Design the plate that joins a robot's sheet-metal body to the suspension box of one axle. Measure from the middle of its foot, on the body's floor, with x to the right as seen from inside the body. The box bolts to the outer face with M5 threads at x = ±30, 7.25 and 77.25 mm up. Four 4 mm dowels stand 7 mm out of it at x = ±30, 20.25 and 64.25 up, and cables leave it through a 32 mm hole 42.25 up. Two wheels load the box with 660 N, 47 mm outside the plate. The body is 96 mm wide each side at the floor, slopes at 45 degrees to 123 mm, and its walls end 51 mm up; above that there is room to 128 mm. M4 screws come from below at x = -70, 0, 70, and M3 from the deck, 139 up, at ±70 and ±122.5, all 4.9 mm inside the outer face. A motor drive, 150 mm wide and 28 mm high, stands on the middle of the floor, 10.9 mm inside the outer face. A 100 W resistor (M3 at x = 77 ±17.5, 54 ±18.5 up) and a relay (M3 at x = -77 ±30, 54 up) sit inside. Further cables pass 116 up, in a grommet for a 20 mm hole. Yearly need: 300.

The plate has to place the box accurately, take threads in its edges and spread a resistor's heat. Milled 6061 plate, 10 mm thick, does all three: an M4 thread in the edge keeps 3 mm of metal on each side.

The wheels' moment puts 660 × 47 / 70 = 443 N on the upper or lower pair of M5 bolts. Their heads sink into 5.5 mm deep pockets on the inside.

Four dowels in four tight holes would fight each other. One upper dowel gets a round hole, the other a 4 × 5 mm slot that points at it, and the lower two stand clear in 4.5 mm holes.

Below, the outline follows the body's inside with 0.5 mm of play; above the walls it steps out to 127 mm. Two pockets in the upper part, 7 mm deep, leave a 3 mm web and save weight where nothing is fixed. The cable holes are 32 and 20 mm. The plate is anodised.

CAD program (build123d, mm):

```python
"""End plate, drawn where it stands in the robot: x across, y toward the robot's end, z up from the ground.

The middle of its foot is at x = 0, z = 134, and its outer face at y = 182.9.
"""

from math import radians, sin
from build123d import *

PITCH = {2.5: 0.45, 3: 0.5, 4: 0.7, 5: 0.8, 6: 1.0, 8: 1.25}
CLEAR = {2.5: 2.9, 3: 3.4, 4: 4.5, 5: 5.5, 6: 6.6}
SHEET = 2
LEAD_IN = 0.4
SHEET_PLAY = 0.5
TYRE_R = 85
WHEEL_Y = 230
ARM_L = 140
PIVOT_GAP = 70
DROOP = 33  # arms below level at ride height
AXLE_UP = 20
KNUCKLE_Z = TYRE_R - AXLE_UP
LOW_Z = KNUCKLE_Z + ARM_L * sin(radians(DROOP))
BOX_Z = LOW_Z + PIVOT_GAP / 2
ARM_W = 72
BUSH_FLANGE = 1
END_PLAY = 0.2
BOX_L = ARM_W + 2 * BUSH_FLANGE + END_PLAY
INNER_T = 10
BLOCK_X = 30
DOWEL_D = 4
DOWEL_Z = 22
DOWEL_SLOT = 5  # the plate is placed by one round hole and clocked by a slot that points at it
TRUNK_D = 32
TRUNK_EDGE = 1
END_T = 10
END_Y = WHEEL_Y - BOX_L / 2 - INNER_T
BOX_SCREWS = [(s * BLOCK_X, e * PIVOT_GAP / 2) for s in (1, -1) for e in (1, -1)]
BOX_DOWELS = [(s * BLOCK_X, e * DOWEL_Z) for s in (1, -1) for e in (1, -1)]
DECK_Z = 275
LIP_Z = 189
TUB_X, TUB_Z, TUB_CHAMFER = 125, 132, 28
TUB_TOP = 215
TUB_FLANGE = 20
EDGE_Y = 178  # the screws in the plate's lower and upper edges
END_X = 127
END_POCKET = (20, 114, 222, 259)  # from and to, across and up
TUB_SCREW_X = (-70, 0, 70)
LEAD_HOLE, LEAD_HOLE_D, END_WEB = (0, 250), 20, 3
RAIL_X = 122.5
END_RAIL_SCREWS = (-70, 70)
UNDER_DECK, TUB_FLOOR = DECK_Z - SHEET, TUB_Z + SHEET
TUB_SECTION = [(TUB_X - TUB_CHAMFER, TUB_Z), (TUB_X, TUB_Z + TUB_CHAMFER), (TUB_X, TUB_TOP), (TUB_X - TUB_FLANGE, TUB_TOP)]
WALL_UNIT, WALL_TAP = (77, 188), 6  # each end plate carries a braking resistor, which it cools, and a brake relay
RESISTOR_SCREW = (17.5, 18.5)
RELAY_SCREW = 30


def four(x, y):
    return [(s * x, e * y) for s in (1, -1) for e in (1, -1)]


def facing(point, way):
    """A place at point whose z axis points along way."""
    return Plane(point, z_dir=way).location


def both_sides(half):
    return [*half, *[(-x, *rest) for x, *rest in reversed(half)]]


def outline(corners):
    """A polygon; a corner (x, y, r) is rounded."""
    with BuildSketch() as shape:
        Polygon(*[c[:2] for c in corners], align=None)
        for x, y, *r in corners:
            if r:
                fillet(shape.vertices().sort_by_distance((x, y, 0))[0], r[0])
    return shape.sketch


def inset(corners, by):
    """An open line of corners moved to its left."""
    ways = [(Vector(b) - Vector(a)).normalized() for a, b in zip(corners, corners[1:])]
    lefts = [Vector(-w.Y, w.X) for w in (ways[0], *ways, ways[-1])]
    moved = [Vector(c) + (a + b) * (by / (1 + a.dot(b))) for c, a, b in zip(corners, lefts, lefts[1:])]
    return [(p.X, p.Y) for p in moved]


def turned(corners, mode=Mode.ADD):
    """Revolves corners (r, z) about z."""
    revolve(Plane.XZ * outline(corners), Axis.Z, mode=mode)


def drill(places, d, depth, sink=0.0):
    """Flat-bottomed or through holes into places that face outward, countersunk to a diameter of sink."""
    mouth = [(sink / 2, 0), (d / 2, (d - sink) / 2)] if sink else [(d / 2, 0)]
    with BuildPart() as bit:
        turned([(0, 0), *mouth, (d / 2, -depth), (0, -depth)])
    add([place * bit.part for place in places], mode=Mode.SUBTRACT)


def dowel_slot(places, depth):
    """Slots with a lead-in, along the x of places that face outward."""
    with BuildPart() as cutter:
        with BuildSketch() as slot:
            SlotOverall(DOWEL_SLOT, DOWEL_D)
        extrude(slot.sketch, -depth)
        with BuildSketch(Plane.XY.rotated((180, 0, 0))) as mouth:
            SlotOverall(DOWEL_SLOT + 2 * LEAD_IN, DOWEL_D + 2 * LEAD_IN)
        extrude(mouth.sketch, LEAD_IN, taper=45)
    add([place * cutter.part for place in places], mode=Mode.SUBTRACT)


def tap_drill(d, depth):
    """Diameter and depth of the hole under a blind thread."""
    return round(d - PITCH[d], 2), depth + 3 * PITCH[d]


def tap(places, d, depth):
    core, deep = tap_drill(d, depth)
    with BuildPart() as bit:
        turned([(0, 0), (d / 2, 0), (d / 2, -depth), (core / 2, -depth), (core / 2, -deep), (0, -deep - 0.3 * core)])
    add([place * bit.part for place in places], mode=Mode.SUBTRACT)


def on_top(points, z):
    return [Pos(x, y, z) for x, y in points]


def underneath(points, z):
    return [facing((x, y, z), (0, 0, -1)) for x, y in points]


def end_outline():
    """The plate meets the body's floor and the deck, and widens above the body's walls."""
    floor, knee, _ = inset([(0, TUB_Z), *TUB_SECTION[:3]], SHEET)[1:]
    wall = knee[0] - SHEET_PLAY
    return outline(both_sides([(floor[0] - SHEET_PLAY, floor[1], 4), (wall, knee[1], 4), (wall, LIP_Z - 2, 5.5), (END_X, LIP_Z + 7, 4), (END_X, UNDER_DECK, 2)]))


def inside_end(points):
    return [facing((x, END_Y - END_T, z), (0, -1, 0)) for x, z in points]


RESISTOR_HOLES, RELAY_HOLES = four(*RESISTOR_SCREW), [(s * RELAY_SCREW, 0) for s in (1, -1)]
RESISTOR_PLACE, RELAY_PLACE = (Plane((s * WALL_UNIT[0], END_Y - END_T, WALL_UNIT[1]), x_dir=(1, 0, 0), z_dir=(0, -1, 0)).location for s in (1, -1))
WALL_HOLES = [place * Pos(at) for place, holes in ((RESISTOR_PLACE, RESISTOR_HOLES), (RELAY_PLACE, RELAY_HOLES)) for at in holes]
END_PLATE_TAPS = [(on_top([(s * x, EDGE_Y) for x in (RAIL_X, END_RAIL_SCREWS[1]) for s in (1, -1)], UNDER_DECK), 3, 8), (underneath([(x, EDGE_Y) for x in TUB_SCREW_X], TUB_FLOOR), 4, 10)]
END_DOWEL, END_SLOT = (Plane((x, END_Y, BOX_Z + z), x_dir=(1, 0, 0), z_dir=(0, 1, 0)).location for x, z in BOX_DOWELS if z > 0)
DOWEL_RELIEFS = inside_end([(x, BOX_Z + z) for x, z in BOX_DOWELS if z < 0])  # the lower dowels stand clear in the end plate
BOLT_POCKET = (10, 5.5)

x0, x1, z0, z1 = END_POCKET
with BuildPart() as plate:
    extrude(Plane.XZ.offset(-END_Y) * end_outline(), END_T, dir=(0, -1, 0))
    for s in (1, -1):
        extrude(Plane.XZ.offset(END_WEB - END_Y) * outline([(s * x, z, 6) for x, z in ((x0, z0), (x1, z0), (x1, z1), (x0, z1))]), END_T, dir=(0, -1, 0), mode=Mode.SUBTRACT)
    bolts = inside_end([(x, BOX_Z + z) for x, z in BOX_SCREWS])
    drill(bolts, CLEAR[5], END_T)
    drill(bolts, *BOLT_POCKET)
    drill([END_DOWEL], DOWEL_D, END_T, DOWEL_D + 2 * LEAD_IN)
    dowel_slot([END_SLOT], END_T)
    drill(DOWEL_RELIEFS, CLEAR[DOWEL_D], END_T)
    drill(inside_end([(0, BOX_Z)]), TRUNK_D, END_T, TRUNK_D + 2 * TRUNK_EDGE)
    drill(inside_end([LEAD_HOLE]), LEAD_HOLE_D, END_T)
    tap(WALL_HOLES, 3, WALL_TAP)
    for holes in END_PLATE_TAPS:
        tap(*holes)

result = plate.part
```
